Casing for a frameless motor in a robot joint, between reducer and housing. 300 a year, two per robot. Heights run from the reducer's face toward the motor.

- Reducer: a recess 140 across and 3 deep in its face, to be centred; fourteen M8 screws on a 174 circle pass on into the housing.
- Housing: bore 190.15, with a shoulder at height 8 that leaves 154 free.
- Those screws clamp the casing, and 1,400 Nm passes through the joint.
- Stator: 126 across, core 46 long, windings 10 beyond each end. They need 2 mm of air toward the reducer and 0.5 toward the cover.
- Shaft 45: a bearing 58 x 7, and on the reducer's side a grease seal 55 x 4.
- Three leads of 5 leave sideways at the far winding, 7.3 apart.
- A cover closes the far end with four M4 screws; its spigot reaches 1.5 in.
- Height limit: 90.

Bearing, stator and reducer must share an axis, so one turned piece holds all three. 6061 also leads the motor's heat to the housing.

The flange is 190.08 across, 0.07 under the housing's bore. It is 8 thick, and fills the space between reducer and shoulder. Each M8 screw answers for 1,400 / 0.087 / 14 = 1.15 kN. A spigot of 139.98, 2.5 high, centres the reducer. Its 0.02 of play keeps the reducer within 0.01 of the casing's axis; with a spigot of 139.9 it could sit 0.05 off, too far for a strain wave gear. Run-out still needs testing.

From that face come the seal's seat, 4 deep, a 2 mm lip, and the bearing's seat, 7 deep. The lip keeps the two apart and stops the bearing.

The stator sits in a bore of 126.06, with room for adhesive, against a ledge 2 wide. The windings have 2 mm at both ends, of which the cover's spigot takes 1.5 at the far one. That puts the rim at 83. The casing is 140 outside, so its wall of 7 just takes M4 threads, 12 deep. Three 6 mm holes pass the leads.

CAD program (FreeCAD, mm):

```python
"""Large motor can. The reducer's face, height 0 in the brief, lies at z = -32."""

import math
import FreeCAD as App
import Part
from FreeCAD import Vector

GLUE_GAP = 0.06
BEARING_WIDTH, SEAL_WIDTH, LIP = 7, 4, 2
PILOT_PLAY, PILOT_DEPTH = 0.02, 3

# J1 to J3 share bearings, brake, encoders and board
journal, bearing = 45, 58
can_wall, rear_screw = 7, 4

# J1 and J2
out = 122
reducer, reducer_length, cup = 190, 90, 126  # size 50
case_screw, case_count, case_circle = 8, 14, 174
can_flange, stator, stack, winding, phase = 8, 126, 46, 10, 5

# z runs along the joint's axis, from the reducer toward the motor.
spline_top = reducer_length - out
shoulder = spline_top + can_flange
bearing_foot = spline_top + SEAL_WIDTH + LIP
can_floor = bearing_foot + BEARING_WIDTH
core_foot = can_floor + 2 + winding
can_top = core_foot + stack + winding + 2
can = stator + 2 * can_wall
seal = journal + 10
pilot = cup + 14
phase_pitch = phase + 2.3

PITCH = {4: 0.7}
CLEARANCE = {8: 9}  # ISO 273


def play(d):
    """The clearance of a pilot in its seat."""
    return round(d / 1250, 2)


def circle(count, d, z=0, start=0):
    angles = [math.radians(start + k * 360 / count) for k in range(count)]
    return [Vector(d / 2 * math.cos(a), d / 2 * math.sin(a), z) for a in angles]


def chamfered(points):
    """Corners (r, z), or (r, z, chamfer) where the edge is broken."""
    corners = []
    for k, (r, z, *cut) in enumerate(points):
        if not cut:
            corners.append((r, z))
            continue
        for r1, z1, *_ in (points[k - 1], points[(k + 1) % len(points)]):
            share = cut[0] / math.hypot(r1 - r, z1 - z)
            corners.append((r + (r1 - r) * share, z + (z1 - z) * share))
    return corners


def turn(section):
    """Revolves a half section (r, z) about the z axis. A third size is a corner's chamfer."""
    points = [Vector(r, 0, z) for r, z in chamfered(section)]
    face = Part.Face(Part.makePolygon(points + points[:1]))
    return face.revolve(Vector(0, 0, 0), Vector(0, 0, 1), 360)


def can_section():
    """The housing centres the can by its flange, and the can centres the circular spline by its spigot."""
    seat, foot, rim = (stator + GLUE_GAP) / 2, spline_top, (reducer + play(reducer) / 2) / 2
    spigot, tip = (pilot - PILOT_PLAY) / 2, foot - PILOT_DEPTH + 0.5
    return [(seal / 2, foot, 0.4), (pilot / 2 - 4, foot), (pilot / 2 - 4, tip), (spigot, tip, 0.4), (spigot, foot),
            (rim, foot, 0.5), (rim, shoulder, 0.5),
            (can / 2, shoulder), (can / 2, can_top, 0.5), (seat, can_top, 0.5),
            (seat, core_foot), (seat - 2, core_foot), (seat - 2, can_floor), (bearing / 2, can_floor, 0.4),
            (bearing / 2, bearing_foot), (bearing / 2 - 2, bearing_foot),
            (bearing / 2 - 2, foot + SEAL_WIDTH), (seal / 2, foot + SEAL_WIDTH)]


def case_holes():
    return [Part.makeCylinder(CLEARANCE[case_screw] / 2, can_flange + 0.7, place)
            for place in circle(case_count, case_circle, spline_top - 0.3)]


def rear_screws():
    """Tapped holes: the thread at its full diameter, then the core drill's end."""
    pitch, length = PITCH[rear_screw], 3 * rear_screw
    core = round((rear_screw - pitch) * 20) / 20
    depth = length + 2.5 * pitch
    tools = []
    for place in circle(4, stator + can_wall, can_top, 30):
        thread = Part.makeCylinder(rear_screw / 2, length + 0.3, place - Vector(0, 0, length))
        drill = Part.makeCylinder(core / 2, depth, place - Vector(0, 0, depth))
        tools.append(thread.fuse(drill))
    return tools


def motor_leads():
    """Where the three phases leave the can."""
    z = can_top - 3 - winding / 2
    return [Part.makeCylinder(round(phase + 1.3) / 2, can_wall + 1.7,
                              Vector(k * phase_pitch, -can / 2 - 0.3, z), Vector(0, 1, 0))
            for k in (-1, 0, 1)]


piece = turn(can_section())
result = piece.cut(case_holes() + rear_screws() + motor_leads())
Part.show(result)
```
